At the right rear corner of a small quadcopter, a bracket holds two plates apart and takes the bumps of tail-first landings. Positions are (y forward, z above ground) from the frame's centre; x is from the middle plane.

- Upper plate: underside at z 29, 4 mm thick. Lower plate: top at z 4, 2 mm thick. Both end at y −63 and are held by M3 screws at x 17.5, y −60.
- Inner face at x 14.75, outer face at x 20.25.
- Side wall: 1.5 mm thick, flush with the outer face. Its tongue spans z 12.5 to 20.5 at the screw, an M3 at (−61.6, 16.5), and widens toward both ends.
- Rear wall: 1.5 mm thick, centred on y −58.6. A tab 4 mm high at z 16.5 enters from inside as far as x 18.3 and must sit snugly.
- Room: back to y −75, up to z 35.
- Wet grass and grit; the surface needs protection.
- 1,500 a year.

Milled 6061-T6 gives threads that survive repeated opening, and dents rather than splits. It is anodised; a 1 mm pinhole in the rear waist holds it on the rack.

Two lobes reach y −66.8 and −69, so they hit 3.8 and 6 mm before the plates do. Relief notches in the milled corners let the plates' square ears in.

The side wall's bed is 1.5 mm deep, with 0.15 mm play round the tongue, and leaves 4 mm of metal for its screw. That bed decides the post threads: its floor is only 1.25 mm from the thread axis, less than an M3's radius, so a deep thread would break out. I tap 7 mm and drill 7.8 mm, which stops about 0.5 mm short of the bed. A 1.6 mm slot right through holds the rear wall's tab. Only 0.7 mm stands between slot and side screw, a thin land that I accept.

The part in CadQuery (millimetres):

```python
"""Right tail bracket, drawn in (y, z): the program's x is the brief's y, its y the brief's z.
Its z runs outward from the middle of the bracket's thickness, at the brief's x 17.5."""

import math
import cadquery as cq

MAIN_T = 4
BOTTOM_T = 2
THIN_T = 1.5
BOTTOM_Z = 2  # the brackets' bellies keep the screw heads off the ground
BAY_H = 25
BAY_Z = BOTTOM_Z + BOTTOM_T
MAIN_Z = BAY_Z + BAY_H
DECK_Z = MAIN_Z + MAIN_T
MID_Z = BAY_Z + BAY_H / 2
BRACKET_T = 5.5
TAIL_SCREW_Y = -60
TAIL_EAR_Y = -63
PLAY = 0.15  # a side, at tabs and recesses
EAR_GAP = 0.2  # between a plate's ear and the bracket's shoulder
INSIDE_R = 1.1  # inside corner for a 2 mm cutter
RELIEF_DEPTH, RELIEF_W = 1.5, 2.4  # notch that lets a plate into a milled corner
EDGE = 0.3  # chamfer on the aluminium pieces
M3 = 3
M3_PITCH = 0.5
M3_TAP_DEPTH, M3_DRILL_DEPTH = 7, 7.8
LEAD_IN = 0.2  # countersink a side at the mouth of a thread
TAB_L, TAB_ROOT_R = 4, 0.8  # roots for a 1.5 mm cutter
SLOT_W = THIN_T + 2 * PLAY
SLOT_L = TAB_L + 2 * TAB_ROOT_R + SLOT_W
SNUG_SLOT_W = THIN_T + 0.1  # for the tail plate


def tab(middle, root, tip):
    """Corners (along, out) of a tab on the edge at root."""
    a, b = middle - TAB_L / 2, middle + TAB_L / 2
    return [(a, root, TAB_ROOT_R), (a, tip, 0.5), (b, tip, 0.5), (b, root, TAB_ROOT_R)]


RECESS_DEPTH = THIN_T  # the plate lies flush with the bracket
SKIRT_Z = BAY_Z + PLAY
SIDE_SCREW_Y, WAIST_Y = -61.6, -64.4
SIDE_TAB_Y, SIDE_END_Y = -9.5, -4
TONGUE_LOW, TONGUE_HIGH = MID_Z - 4, MID_Z + 4
SIDE_PLATE = [(WAIST_Y, TONGUE_LOW, 0), (-56, TONGUE_LOW, 1.5), (-54, SKIRT_Z, 0), *tab(SIDE_TAB_Y, SKIRT_Z, BOTTOM_Z + PLAY), (SIDE_END_Y, SKIRT_Z, 0.5),
              (SIDE_END_Y, 7, 2), (-18, 10.5, 20), (-30, 15.3, 20), (-52, TONGUE_HIGH, 12), (-61.5, TONGUE_HIGH, 2), (WAIST_Y, 22.5, 0)]
TAIL_PLATE_Y = -58.6
LOBE_Y, UPPER_LOBE_Y, LOWER_LOBE_Y, LOWER_LOBE_Z = TAIL_EAR_Y - EAR_GAP, -66.8, -69, 11.2
FOOT_Y, SPINE_Y = -51, -54.5
PINHOLE_D, PINHOLE_Z = 1, 12.9  # in the waist, for the anodising rack
PINHOLE_DEPTH = 2
TAIL_BRACKET = [
    (LOBE_Y, 0, 0.5), (LOBE_Y, BAY_Z - RELIEF_W, 0), (LOBE_Y - RELIEF_DEPTH, BAY_Z - RELIEF_W, INSIDE_R), (LOBE_Y - RELIEF_DEPTH, BAY_Z, INSIDE_R),
    (FOOT_Y, BAY_Z, 0.5), (FOOT_Y, BAY_Z + 3, 1.5), (SPINE_Y, BAY_Z + 7, 4), (SPINE_Y, MAIN_Z - 7, 4), (FOOT_Y, MAIN_Z - 3, 1.5), (FOOT_Y, MAIN_Z, 0.5),
    (LOBE_Y - RELIEF_DEPTH, MAIN_Z, INSIDE_R), (LOBE_Y - RELIEF_DEPTH, MAIN_Z + RELIEF_W, INSIDE_R), (LOBE_Y, MAIN_Z + RELIEF_W, 0), (LOBE_Y, DECK_Z, 0.5),
    (UPPER_LOBE_Y, DECK_Z, 2), (UPPER_LOBE_Y, 25.5, 1.5), (WAIST_Y, 24, 1.5),
    (WAIST_Y, LOWER_LOBE_Z, INSIDE_R), (-66, LOWER_LOBE_Z, 1), (LOWER_LOBE_Y, 8.4, 2), (LOWER_LOBE_Y, 0, 3)]


def outline(corners):
    """A pending wire through the corners, each rounded by its radius."""
    wire = cq.Wire.makePolygon([cq.Vector(x, y, 0) for x, y, _ in corners], close=True)
    for x, y, radius in corners:
        if radius:
            corner = min(wire.Vertices(), key=lambda v: math.dist(v.toTuple(), (x, y, 0)))
            wire = wire.fillet2D(radius, [corner])
    return cq.Workplane("XY").newObject([wire]).toPending()


def blind_thread():
    """The room of a blind, countersunk M3 thread and its tap drill, from y = 0 upward."""
    drill_r = (M3 - M3_PITCH) / 2
    return (
        cq.Workplane("XY")
        .polyline([
            (0, 0), (M3 / 2 + LEAD_IN, 0), (M3 / 2, LEAD_IN), (M3 / 2, M3_TAP_DEPTH),
            (drill_r, M3_TAP_DEPTH), (drill_r, M3_DRILL_DEPTH), (0, M3_DRILL_DEPTH)])
        .close()
        .revolve(360, (0, 0, 0), (0, 1, 0))
    )


def beyond(a, b, length):
    """The corner that lies length past b on the line from a."""
    return (*(q + (q - p) * length / math.dist(a[:2], b[:2]) for p, q in zip(a[:2], b[:2])), 0)


def open_recess():
    """The side plate's outline at the tail, run out past the bracket's edges."""
    (tongue_low, heel, skirt), (shoulder, neck, tongue_high) = SIDE_PLATE[:3], SIDE_PLATE[-3:]
    low, high, rear = beyond(heel, skirt, 5), beyond(neck, tongue_high, 4), beyond(heel, tongue_low, 6)
    front = shoulder[0] + 7
    return [rear, heel, low, (front, low[1], 0), (front, shoulder[1], 0), neck, high, (rear[0], high[1], 0)]


# the side plate's bed in the tail bracket's outer face
recess = (
    outline(open_recess())
    .offset2D(PLAY)
    .extrude(RECESS_DEPTH)
    .translate((0, 0, BRACKET_T / 2 - RECESS_DEPTH))
)

# for the tail plate's tab
slot = (
    cq.Workplane("XY", origin=(TAIL_PLATE_Y, MID_Z, -BRACKET_T / 2))
    .slot2D(SLOT_L, SNUG_SLOT_W, 90)
    .extrude(BRACKET_T)
)

side_screw = cq.Workplane("XY", origin=(SIDE_SCREW_Y, MID_Z, BRACKET_T / 2 - RECESS_DEPTH))
pinhole = cq.Workplane(cq.Plane(origin=(WAIST_Y, PINHOLE_Z, 0), xDir=(0, 1, 0), normal=(-1, 0, 0)))

bracket = (
    outline(TAIL_BRACKET)
    .extrude(BRACKET_T)
    .translate((0, 0, -BRACKET_T / 2))
    .faces("|Z").edges().chamfer(EDGE)
    .cut(recess)
    .cut(slot)
    .copyWorkplane(side_screw)
    .pushPoints([(0, 0)])
    .cskHole(M3, M3 + 2 * LEAD_IN, 90)
    # the two blind M3 threads that take the plates' screws
    .cut(blind_thread().mirror("XZ").translate((TAIL_SCREW_Y, MAIN_Z, 0)))
    .cut(blind_thread().translate((TAIL_SCREW_Y, BAY_Z, 0)))
    .copyWorkplane(pinhole)
    .pushPoints([(0, 0)])
    .hole(PINHOLE_D, PINHOLE_DEPTH)
)

result = bracket
```
